At the front of a drone's left rotor mast, a turning shaft 48 mm in diameter can be reached between two posts, just below the drive belt. A shield is to cover that spot.

- The posts are 25 mm square steel tubes, 110 mm apart between centres, with a clear gap of 85 mm.
- Each has one M5 rivet nut in its front face, both at the same height. The nuts' flanges stand 1 mm proud.
- Measured from the line through the nuts, cover the gap at least 35 mm up and 35 mm down.
- Don't project sideways beyond the posts.
- It should stand a hand's push of 100 N in the middle without a lasting bend.
- Removable with a hexagon key; exposed to rain and spray. 20 a year.

A flat plate on the two existing nuts does the job. At 135 mm wide it ends flush with the posts' outer faces. At 90 mm high it covers 45 mm above and below the screws, 10 mm more than asked.

The push sets the thickness. With 100 N midway between screws 110 mm apart, bending is 2.75 N·m. In 1.5 mm sheet that makes 81 MPa, well under the roughly 190 MPa yield of 5052-H32. At 1 mm it would be 183 MPa, on the edge of a lasting dent.

The alloy resists the spray, and paint protects it further. Holes of 5.5 mm give the M5 screws some play for the welded posts' spacing. Corners are rounded to 4 mm so they don't catch hands or hoses.

Laser cutting makes the outline and both holes in one go, and no fold is needed.

CAD program (build123d, mm):

```python
"""Belt guard."""

from build123d import *

CUT = Mode.SUBTRACT
SIDES = (-1, 1)
MAST_RAIL = 55
CLEAR = {3: 3.4, 4: 4.5, 5: 5.5, 6: 6.6, 8: 9, 10: 10.5, 12: 12.5}
FLOOR = 1.5
GUARD = (135, 90)


def rounded(width, height, radius):
    with BuildSketch() as sketch:
        RectangleRounded(width, height, radius)
    return sketch.sketch


outline = rounded(*GUARD, 4)
thickness = FLOOR
holes = [(CLEAR[5], [(s * MAST_RAIL, 0) for s in SIDES])]

with BuildPart() as part:
    with BuildSketch():
        add(outline)
        for d, places in holes:
            with Locations(*places):
                Circle(d / 2, mode=CUT)
    extrude(amount=thickness)

result = part.part
```
